A pipetting head has 96 of these at 9 mm pitch, 14,400 a year in all, and each must hold and seal a disposable plastic tip while air passes through it. The tip's bore is 5.2 mm at the mouth and narrows 0.07 mm per mm; it is pressed on with 8.3 N until the mouth is 7 mm above the nozzle's lower end, and may start up to 0.85 mm off centre. With that end as datum, the aluminium head's underside is at 13 mm and has M4 x 0.5 threads 7 mm deep, and a stripper plate with 6 mm holes slides down around the nozzle from 7.5 to 0.5 mm; nozzles are wiped with 70% ethanol and must be replaceable one by one.

Ethanol, wear and 14,400 pieces a year point to stainless 303, turned from bar.

The cone starts from 4.75 mm and widens 0.07 mm per mm, like the tip. At the tip's mouth it measures 4.75 + 7 × 0.07 = 5.24 mm, 0.04 mm more than the bore, so it grips and seals. Above 10 mm it stays at 5.45 mm and clears the stripper's 6 mm hole.

The first millimetre is a blunt nose that starts at 2.8 mm. It enters a tip that stands (5.2 − 2.8) / 2 = 1.2 mm off, more than the 0.85 mm expected.

A shoulder at 13 mm bears on the head and takes the pressing force, so the thread doesn't. Behind it, a relief 1.5 mm long and 3.3 mm across lets the threading tool run out and still leaves 0.9 mm of wall round the 1.5 mm air way.

A spanner would have only about 3.5 mm between neighbours. A hexagon socket for a 1.5 mm key is therefore broached 2 mm deep into the air way, and thread sealant closes the joint.

The model, in OpenSCAD:

```openscad
// Nozzle. Screwed in with thread sealant, by a hexagon key in its air way; the shoulder takes the force of tip loading.

$fn = 96;
eps = 0.01;

TIP_SEAT = 7;
CONE_Z = 320;  // height of the nozzle's lower end in the machine; it cancels out below, and the model has that end at z = 0
CONE_D = 4.75;  // cone for 200 microlitre tips
CONE_L = 10;
CONE_TAPER = 0.07;
NOZZLE_BORE = 1.5;
NOZZLE_STUB = 5;
STUB_D = 4;
STRIPPER_T = 5.5;
STRIPPER_Z = CONE_Z + TIP_SEAT + 0.5;
BLOCK_Z = STRIPPER_Z + STRIPPER_T;

NOZZLE_D = CONE_D + CONE_L * CONE_TAPER;
NOZZLE_SHOULDER = BLOCK_Z - CONE_Z;
RELIEF = [3.3, 1.5];  // diameter, length
SOCKET = [1.52, 2];   // across flats, depth
NOZZLE_L = NOZZLE_SHOULDER + NOZZLE_STUB;
NOSE_D = 2.8;  // the nose finds a tip that stands 1.2 off; tray, rack and tip stray 0.85
NOSE_L = 1;

neck = RELIEF[0] / 2;
neck_z = NOZZLE_SHOULDER + RELIEF[1];

module body() {
    rotate_extrude()
        polygon([
            [NOZZLE_BORE / 2, 0],
            [NOSE_D / 2, 0],
            [(CONE_D + NOSE_L * CONE_TAPER) / 2, NOSE_L],
            [NOZZLE_D / 2, CONE_L],
            [NOZZLE_D / 2, NOZZLE_SHOULDER],
            [neck, NOZZLE_SHOULDER],
            [neck, neck_z],
            [STUB_D / 2, neck_z],
            [STUB_D / 2, NOZZLE_L - 0.4],
            [STUB_D / 2 - 0.4, NOZZLE_L],
            [NOZZLE_BORE / 2, NOZZLE_L]
        ]);
}

module socket() {
    translate([0, 0, -eps])
        cylinder(r = SOCKET[0] / 2 / cos(30), h = SOCKET[1] + eps, $fn = 6);
}

difference() {
    body();
    socket();
}
```
